This part feeds 15 L/s of river water to a jet pump under a survey boat. Air lies close above, so draw from below only. Keep out stones, weed and a 12 mm probe.

Datum: the duct's forward face, on its axis. The duct is 80 mm outside, with a recess 73 mm wide and 8 mm free depth, M3 threads 33 mm up and 29 mm to each side, and a set screw in the belly 3.5 mm inside. Its water passage is 2,440 mm². A nose cone, 44 mm across, reaches 30 mm forward. A cable foot, 9 × 14.6 mm, comes down through your top 8 mm ahead of the face; a foam pad of 16 × 22 × 3 mm round it, its top held 40 mm above the axis, is squeezed to 2 mm.

The tunnel is 107 mm wide; its roof, 50 mm up, slopes down at 30° from 72 mm ahead. Stay within 40 mm below the axis. Set down on a stone, the lowest part bears 400 N. 400 a year.

Air above and water below make this a scoop: a closed hood that tapers forward for 132 mm under the sloping roof, with a grille in its belly.

The grille has 22 slots, 6.4 to 7.2 mm wide (six outer ones 2 mm more), with at least 3,500 mm² in all, over 1.4 times the duct's passage. Five deep ribs run fore and aft below the cross bars, so stones and weed slide along them. They end 39.5 mm below the axis, so the duct touches flat ground first.

On a stone, a bar of the lowest row sees 400 N. Built in over 24 mm, with a section 3 mm wide and 7 mm deep, it bends at about 50 MPa. Glass-filled polypropylene carries that and takes up no water.

It is injection moulded, with a slide that draws the slots downward; they have 0.6° of draft for it. A notch open aft lets the part slip over the cable foot, and a rebate round it seats the foam pad. A spigot, two lugs and a drilled hole for the set screw fix it to the duct.

The part in FreeCAD (millimetres):

```python
"""Intake. x is up, and z runs forward along the axis from the duct's aft face: the brief's datum, the forward face, is at z = 68."""

import math
import FreeCAD as App
import Part
from FreeCAD import Vector

PORT, STARBOARD = 1, -1
SIDES = (PORT, STARBOARD)
DUCT_L = 68
DUCT_R = 40
REGISTER_R = 36.5
WEB_Y = 29
EAR, EAR_T, SPIGOT, PEG_IN = (33, WEB_Y), 4, 7.5, 3.5
SHELL_R, SHELL_WALL = 39.2, 2.5  # outer radius at the duct, and the hood's wall
INTAKE = ((76, -38.6, 38.6, 38.6), (110, -13, 34, 33), (155, -8, 28, 31), (200, -4, 12, 24))  # z, x of belly and back, half width
GRILLE_ROWS = ((78, 6), (106, 6), (136, 6), (166, 4), (196, 0))  # z and slots of each row
GRILLE_BAR, GRILLE_PITCH, GRILLE_SLOT, GRILLE_DRAFT, BELLY_WALL = 4, 10.2, 6.4, 0.6, 4
GRILLE_SILL, GRILLE_RUN_OUT = ((76, -23), (110, 1), (166, 7)), 2  # z and x of the land on the hood's edge, beside the outer slots
RUNNER_Z, RUNNER_FALL, RUNNER_LOW = (70, 190), 2.5, 39.5  # the bars stand out of the belly, the more the further aft, down to 0.5 above the duct
LEAD_SEAL, LEAD_LEDGE, LEAD_GAP = (16, 22, 3), 3, 2  # the sponge lies on a ledge of the intake, and the cable splice squeezes it to the gap
SHUT_OFF = 4  # lean of the rebate's sides, where the mould's halves shut on each other
THROAT_R = 35  # radius of the bore at the duct

ORIGIN, X, Y, Z = Vector(0, 0, 0), Vector(1, 0, 0), Vector(0, 1, 0), Vector(0, 0, 1)


def tan(degrees):
    return math.tan(math.radians(degrees))


def polygon(points):
    return Part.Face(Part.makePolygon(points + points[:1]))


def outline(length, width, radius, centre):
    """A rectangle with rounded corners, level in z."""
    x, y = length / 2 - radius, width / 2 - radius
    arcs = []
    for k, (cx, cy) in enumerate(((x, y), (-x, y), (-x, -y), (x, -y))):
        circle = Part.Circle(centre + Vector(cx, cy, 0), Z, radius)
        arcs.append(Part.ArcOfCircle(circle, k * math.pi / 2, (k + 1) * math.pi / 2))
    edges = []
    for arc, following in zip(arcs, arcs[1:] + arcs[:1]):
        edges += [arc.toShape(), Part.LineSegment(arc.EndPoint, following.StartPoint).toShape()]
    return Part.Wire(edges)


def slab(length, width, radius, *levels):
    """A drafted slab with its length along z, through (x, grow) levels."""
    wires = [outline(length + 2 * grow, width + 2 * grow, radius + grow, Vector(0, 0, x)) for x, grow in levels]
    return Part.makeLoft(wires, True, True).rotated(ORIGIN, Y, 90)


EARS = [(EAR[0], side * EAR[1]) for side in SIDES]
PEG = Vector(-DUCT_R, 0, DUCT_L - PEG_IN)


def drafted_slot(length, *levels):
    """A slot with that length between its centres, through (z, width) levels."""
    wires = []
    for z, width in levels:
        a, r = length / 2, width / 2
        wires.append(Part.Wire([
            Part.LineSegment(Vector(-a, -r, z), Vector(a, -r, z)).toShape(),
            Part.Arc(Vector(a, -r, z), Vector(a + r, 0, z), Vector(a, r, z)).toShape(),
            Part.LineSegment(Vector(a, r, z), Vector(-a, r, z)).toShape(),
            Part.Arc(Vector(-a, r, z), Vector(-a - r, 0, z), Vector(-a, -r, z)).toShape(),
        ]))
    return Part.makeLoft(wires, True, True)


def ears(z0, z1):
    """Two lugs for the screws, drafted from z0 toward z1."""
    lugs = []
    for x, y in EARS:
        reach = math.hypot(x, y)
        lug = drafted_slot(0.14 * reach, (z0, 9), (z1, 8.8)).translated(Vector(0.93 * reach, 0, 0))
        lugs.append(lug.rotated(ORIGIN, Z, math.degrees(math.atan2(y, x))))
    return Part.makeCompound(lugs).cut(Part.makeCylinder(THROAT_R + 2, 2 * EAR_T, Vector(0, 0, z0 - EAR_T)))


def spigot(z, way):
    """Locates a moulding in the duct's register, from its inner rim at the tip to its shoulder at z."""
    outer, tip = REGISTER_R - 0.1, z + way * SPIGOT
    points = [(THROAT_R, z), (THROAT_R + 0.13, tip), (outer - 0.5, tip), (outer - 0.12, tip - way * 0.4), (outer, z)]
    return polygon([Vector(r, 0, h) for r, h in points]).revolve(ORIGIN, Z, 360)


def intake_cone(wall=0.0):
    """The scoop's outer form; with wall, the room in it."""
    def section(z, belly, back, half):
        if wall and z > GRILLE_ROWS[0][0]:
            belly += BELLY_WALL - wall
        centre = Vector(0, -(belly + back) / 2, min(z, INTAKE[-1][0] - wall))
        wide, high = half - wall, (back - belly) / 2 - wall
        if wide == high:
            return Part.Circle(centre, Z, min(wide, THROAT_R - 0.2) if wall else wide)
        return Part.Ellipse(centre, wide, high)

    # drawn in halves with the width along x, then turned so that the back is up
    rim = Part.Circle(Vector(0, 0, DUCT_L), Z, THROAT_R if wall else SHELL_R)
    wires = [Part.Wire([curve.toShape(0, math.pi), curve.toShape(math.pi, 2 * math.pi)])
             for curve in [rim, *[section(*row) for row in INTAKE]]]
    return Part.makeLoft(wires, True, True).rotated(ORIGIN, Z, 90)


def lead_notch():
    """The way for the splice's foot, open aft so that the intake comes off, and a rebate round it that rides up under the seal."""
    length, width, thick = LEAD_SEAL
    half, aft, end = width / 2 - LEAD_LEDGE, DUCT_L - SPIGOT - 1, DUCT_L + length - LEAD_LEDGE
    side = [(-half - 0.2, aft), (half + 0.2, aft), (half, end), (-half, end)]
    way = polygon([Vector(THROAT_R - 8, y, z) for y, z in side]).extrude(Vector(14, 0, 0))
    way = way.makeFillet(1, [e for e in way.Edges if e.BoundBox.XLength > 1 and e.CenterOfMass.z > end - 0.1])
    wires = []
    for z, gap in ((-1, thick + 0.3), (2, LEAD_GAP), (length + 0.2, LEAD_GAP)):
        ledge, lean = DUCT_R - gap - 0.1 + z * tan(1), (length - z) * tan(SHUT_OFF)
        top = DUCT_R + LEAD_GAP + lean
        wires.append(outline(top - ledge, width + 0.5 + 2 * lean, 1, Vector((ledge + top) / 2, 0, DUCT_L + z)))
    return way.fuse(Part.makeLoft(wires, True, True)).removeSplitter()


def grille_row(count, z0, z1):
    """The places of a row of slots or bars."""
    return [Vector(0, (k - (count - 1) / 2) * GRILLE_PITCH, (z0 + z1) / 2) for k in range(count)]


def grille_slots():
    """The slots in the scoop's belly, drafted for a core that draws downward. The outer ones run out sideways under the sill,
    so that the hood ends on a land and not in a feather edge."""
    sill = [(-DUCT_R - 1, GRILLE_SILL[0][0]), *[(x, z) for z, x in GRILLE_SILL], (-DUCT_R - 1, GRILLE_SILL[-1][0])]
    under_sill = polygon([Vector(x, -DUCT_R, z) for x, z in sill]).extrude(Vector(0, 2 * DUCT_R, 0))
    slots = []
    for (z0, count), (z1, _) in zip(GRILLE_ROWS, GRILLE_ROWS[1:]):
        places = grille_row(count, z0, z1 - GRILLE_BAR)
        slot = slab(z1 - z0 - GRILLE_BAR, GRILLE_SLOT, 2, *[(x, -x * tan(GRILLE_DRAFT)) for x in (-DUCT_R, 8)])
        slots += [slot.translated(place) for place in places]
        if z1 <= GRILLE_SILL[-1][0]:
            for side, place in zip(SIDES, (places[-1], places[0])):
                slots.append(slot.translated(place + Vector(0, side * GRILLE_RUN_OUT, 0)).common(under_sill))
    return slots[0].multiFuse(slots[1:]).removeSplitter()


def grille_runners():
    """Deep ribs under the bars: stones and weed slide along them, clear of the cross bars, and on to the duct.
    A bar of the lowest row bears 400 N from below and 130 N from the side."""
    bar = slab(RUNNER_Z[1] - RUNNER_Z[0], GRILLE_PITCH - GRILLE_SLOT, 1.2, *[(x, x * tan(GRILLE_DRAFT)) for x in (-RUNNER_LOW, 8)])
    bars = Part.makeCompound([bar.translated(place) for place in grille_row(GRILLE_ROWS[0][1] - 1, *RUNNER_Z)])
    return bars.common(intake_cone().rotated(Vector(0, 0, INTAKE[-1][0]), Y, RUNNER_FALL))


def intake_shell():
    """The scoop before its slots: hood, runners, spigot, lugs, and a rim round the notch."""
    length, width, _ = LEAD_SEAL
    rim = Part.makeLoft([outline(2 * (DUCT_R - THROAT_R) - 0.4 - 2 * z * tan(1),
                                 width + 4 + 2 * (length - z) * tan(SHUT_OFF) - 2 * z * tan(1),
                                 1 - z * tan(1), Vector(THROAT_R, 0, DUCT_L + z))
                         for z in (0, length + 2)], True, True)
    intake = intake_cone()
    for piece in (grille_runners(), spigot(DUCT_L, -1), ears(DUCT_L, DUCT_L + EAR_T), rim):
        intake = intake.fuse(piece)
    intake = intake.removeSplitter()
    holes = [Part.makeCylinder(3.4 / 2, 2 * EAR_T, Vector(x, y, DUCT_L - EAR_T)) for x, y in EARS]
    return intake.cut([intake_cone(SHELL_WALL), lead_notch(), *holes])


def intake_moulding():
    """A scoop that is shut above and draws from under the boat, through a grille  that keeps weed and fingers out."""
    return intake_shell().cut(grille_slots()).removeSplitter()


result = intake_moulding().cut(Part.makeCylinder(3.2 / 2, 7, PEG, X))
Part.show(result)
```
